- Drives a toothed belt from a 400 W servo motor inside a robot's forearm. Two drives use the same part.
- Datum: the motor's mounting face.
- Shaft: 14 mm with a 5 mm key, from an 18 mm shoulder at 4 mm to its end at 20 mm.
- The motor hangs on a 6 mm plate with a 50 mm bore round the shaft. A side cover lies at 21.8 mm.
- Belt: HTD 5M, 9 mm wide, running from 10 to 19 mm. The driven wheel guides its outer edge; this part must guide the inner one.
- One drive turns a 30-tooth wheel at 1:1, the other a 24-tooth wheel.
- Peak 1.6 N m, up to 5,700 rpm, with frequent reversals.
- 200 a year.

Frequent reversals at up to 5,700 rpm ask for low inertia, so the pulley is aluminium; 7075-T6 gives the teeth and the thread strength. It is turned, then its grooves are milled and its keyway broached.

The 1:1 drive fixes 30 teeth, which makes 46.6 mm over the tips. At the 23.9 mm pitch radius, 1.6 N m pulls the belt with 67 N. The toothed rim is 10 mm wide for a 9 mm belt. A 1 mm flange, 1.5 mm higher than the teeth, guides the inner edge. The other side is open, so the belt slides on.

A 26 mm hub reaches back into the plate's bore, to the shaft's shoulder, which sets the belt's line without a spacer. The hub has an M3 set screw, a quarter turn from the keyway. The keyway has a sliding fit, so nobody hammers on the motor's bearings.

The part in CadQuery (millimetres):

```python
"""Motor pulley. z = 0 is the flange's face on the belt's side, 9.5 mm from the motor's mounting face; Z points away from the motor."""

import math
import cadquery as cq

KEY = {24: (8, 15), 14: (5, 9)}  # DIN 6885: width, and its back from the axis
KEYWAY_PLAY = 0.07  # DIN 6885's sliding fit, D10: the hub goes on without blows, and its set screw holds it
BELT_PITCH = 5
MOTOR_TEETH = 30
GROOVE_D = 3.3
GROOVE_DEEP = 2.1


def pulley_d(teeth):
    return round(teeth * BELT_PITCH / math.pi - 1.14, 1)


HUB_D, BORE_D = 26, 14
BOTTOM, FLANGE_BOTTOM, TOP = -5.5, -1, 10
EDGE = 0.3  # lead-in chamfer
SET_SCREW_D, SET_SCREW_Z = 3, -3

outside_d = pulley_d(MOTOR_TEETH)

# hub, flange and toothed rim
pulley = (
    cq.Workplane("XY", origin=(0, 0, BOTTOM))
    .circle(HUB_D / 2).extrude(FLANGE_BOTTOM - BOTTOM)
    .faces(">Z").workplane().circle((outside_d + 3) / 2).extrude(-FLANGE_BOTTOM)
    .faces(">Z").workplane().circle(outside_d / 2).extrude(TOP)
    .faces(">Z").workplane().hole(BORE_D)
)
pulley = pulley.faces("<Z or >Z").edges().chamfer(EDGE)
pulley = pulley.edges(cq.selectors.RadiusNthSelector(-1)).chamfer(EDGE)  # the flange's rims

# keyway
wide, back = KEY[BORE_D]
pulley = pulley.cut(
    cq.Workplane("XY", origin=(0, 0, BOTTOM))
    .box(back + 0.3, wide + KEYWAY_PLAY, TOP - BOTTOM, centered=(False, True, False))
)

# set screw, from the bore out through the hub
pulley = pulley.cut(
    cq.Workplane("XZ", origin=(0, 0, SET_SCREW_Z)).circle(SET_SCREW_D / 2).extrude(-HUB_D)
)

# HTD 5M grooves, from the pulley's open face to its flange
grooves = (
    cq.Workplane("XY")
    .polarArray(outside_d / 2 - GROOVE_DEEP + 4, 0, 360, MOTOR_TEETH)
    .slot2D(8, GROOVE_D)
    .extrude(TOP)
)

result = pulley.cut(grooves)
```
